One million of these sheets a year make the stator stacks of a four-pole servo motor, 200 to a stack 100 mm long. Each pole sends about 2.3 mWb through the stack, at up to 100 Hz. The rotor inside is 50 mm in diameter and needs 0.5 mm of running clearance. Outside, a housing with a bore of 83.84 mm is shrunk on hot. The winding needs 24 equal slots; each takes 48 wires of 0.63 mm, drawn in from the bore, with a 0.25 mm insulating liner. The sheets must line up in the stacking tool, and the stack must be clocked when it goes into the housing.

The flux sets the iron. The bore is 51 mm, so mean gap flux is 0.57 T and its peak about 0.9 T. Slot pitch there is 6.7 mm, and teeth of 3.6 mm carry 1.7 T. Half a pole's flux in the 6.8 mm behind the slots gives the same, so neither chokes the other.

Parallel teeth keep that density along their length and leave slots that widen outward to a round bottom. Each slot has about 36 mm² for 15 mm² of copper, its enamel and the liner. The 1.8 mm mouth lets the wires in.

M400-50A is stamped from 0.5 mm strip: slots and notch first, then bore and outline in one stroke, which keeps those two true to each other. The outside is 84 mm, for 0.16 mm of shrink. The notch, 3.2 mm wide and 1.4 mm deep, lies behind a tooth, where it costs the least flux.

CAD program (CadQuery, mm):

```python
"""Stator sheet."""

from math import cos, radians, sin, tan
import cadquery as cq

NOTCH_ANGLE, NOTCH_R, NOTCH_W = 22.5, 40.6, 3.2  # keys the sheets in the stacking tool, and the stator in the shrinking fixture
SHEET = 0.5
STATOR_D = 84
STATOR_BORE = 51
SLOTS, TOOTH, SLOT_TOP, SLOT_CENTRE, SLOT_MOUTH = 24, 3.6, 26.4, 32.7, 1.8
SLOT_PITCH = 360 / SLOTS
SLOT_R = SLOT_CENTRE * sin(radians(SLOT_PITCH / 2)) - TOOTH / 2


def polar(r, angle):
    return r * cos(radians(angle)), r * sin(radians(angle))


def slot_half_width(x):
    return x * tan(radians(SLOT_PITCH / 2)) - TOOTH / 2 / cos(radians(SLOT_PITCH / 2))


def slot_section(top):
    """A slot on the x axis between parallel teeth, from x = top to its round bottom."""
    x, y = polar(SLOT_R, 90 + SLOT_PITCH / 2)
    return (
        cq.Workplane("XY")
        .moveTo(SLOT_CENTRE + x, y)
        .lineTo(top, slot_half_width(top))
        .lineTo(top, -slot_half_width(top))
        .lineTo(SLOT_CENTRE + x, -y)
        .threePointArc((SLOT_CENTRE + SLOT_R, 0), (SLOT_CENTRE + x, y))
        .close()
    )


slot = slot_section(SLOT_TOP).extrude(SHEET).val()

sheet = (
    cq.Workplane("XY")
    .circle(STATOR_D / 2)
    .circle(STATOR_BORE / 2)
    .extrude(SHEET)
    .cut(cq.Workplane("XY").polarArray(0, 0, 360, SLOTS).eachpoint(lambda loc: slot.moved(loc)))
    .polarArray(STATOR_BORE / 2, 0, 360, SLOTS)
    .rect(3, SLOT_MOUTH)
    .cutThruAll()
    .polarArray(NOTCH_R + 3 / 2, NOTCH_ANGLE, 360, 1)  # behind a tooth
    .rect(3, NOTCH_W)
    .cutThruAll()
)

result = sheet
```
